Air cleaner housing, front wall. Behind this wall the blower draws filtered air upward, so the space is at up to 300 Pa below the hall, and any leak brings in dirty air.

The wall closes a box between two side sheets whose inner faces are 292 mm apart. A deck below and a lid above are 420 mm apart. Its outer face is the zero plane. Each side sheet has three 3.3 mm holes, 13 mm behind that plane, at mid-height and 150 mm above and below it. They can be reached only from outside once the box is closed. Seams get duct sealant afterwards. The wall carries nothing else, but it must not drum or touch anything when the blower starts. The blower turns at up to 3400 rpm. Air is dry, up to 35 °C. Quantity: 100 a year.

The load is only air. 300 Pa across a 292 mm span bows a flat 1.21 mm steel sheet by about 0.9 mm and stresses it to about 13 MPa, so it needs no ribs for strength. But a flat sheet could drum: its lowest natural frequency is about 35 Hz if the upright edges act as hinges and 80 Hz if they are clamped, and the blower's 3400 rpm, or 57 Hz, lies between. A damping sheet would only weaken that resonance, so three level ribs, 20 mm wide and 5 mm deep, move it out of the blower's reach. They give each third of the wall's height a second moment of area of about 400 mm4 instead of 21. Less what the flat ends beyond the ribs give away, the wall is over ten times as stiff across its span. Frequency grows with the square root of stiffness, so even with hinged edges it is about 35 x √10, or 110 Hz, nearly twice the blower's 57. The ribs stand inward, where there is only air, and end about 26 mm from the wall's upright edges, clear of the bends. Galvanised sheet resists rust without paint, and sealant sticks to it.

The joints have to close from outside, so both upright edges turn back 22 mm as flanges that lie against the side sheets. Each has three 3.3 mm holes for blind rivets, matching those in the sides. At 13 mm from the face they lie clear of the bend and leave 9 mm to the flange's edge. The flanges also stiffen the wall's upright edges and give the sealant a broad lap.

The wall is 292 mm wide over the flanges and 419.4 mm high. That leaves 0.3 mm at top and bottom, so it never holds the lid off its seat, and sealant closes the gap. It is laser cut, the ribs are pressed into the flat sheet with a rib tool, and two bends follow.

The model, in FreeCAD:

```python
"""Box front. A wall between the sides, at y = 0, with its flanges and ribs toward +y."""

import FreeCAD as App
import Part
from FreeCAD import Vector

THIN = 1.21
RIVET_HOLE = 3.3
BOX_HALF, BOX_FRONT, BOX_H, BOX_FLANGE = 146, -90, 420, 22
BOX_ROWS = (-150, 0, 150)  # heights of the seam rivets and the ribs, from the middle
RIB_L, RIB_W, RIB_DEEP = 240, 20, 5  # against drumming; flanks at 45 degrees, and the tool's radii are not drawn


def rounded_block(inset, radius):
    """Block inset from the wall's outside at the sides and at y = 0, with its two upright edges there rounded."""
    height = BOX_H - 0.6
    block = Part.makeBox(2 * (BOX_HALF - inset), BOX_FLANGE - inset, height, Vector(inset - BOX_HALF, inset, -height / 2))
    bends = [e for e in block.Edges if abs(e.CenterOfMass.z) < 0.001 and abs(e.CenterOfMass.y - inset) < 0.001]
    return block.makeFillet(radius, bends)


def ribs(y, grow):
    """Tapered blocks at the rows, rising from y."""
    x, z = (RIB_L + grow) / 2, (RIB_W + grow) / 2
    rib = Part.makeWedge(-x, y, -z, -z + RIB_DEEP, -x + RIB_DEEP, x, y + RIB_DEEP, z, z - RIB_DEEP, x - RIB_DEEP)
    return [rib.translated(Vector(0, 0, row)) for row in BOX_ROWS]


SEAM_Y = BOX_FRONT + 13

x = BOX_HALF
wall = rounded_block(0, 2 * THIN).cut(rounded_block(THIN, THIN))

# the ribs' backs, then their hollows; grow keeps the flanks as thick as the sheet
wall = wall.fuse(ribs(THIN, 0.83 * THIN)).removeSplitter()
wall = wall.cut(ribs(0, 0))

holes = [Part.makeCylinder(RIVET_HOLE / 2, 4 * x, Vector(-2 * x, SEAM_Y - BOX_FRONT, z), Vector(1, 0, 0)) for z in BOX_ROWS]
wall = wall.cut(holes)

result = wall.removeSplitter()
Part.show(result)
```
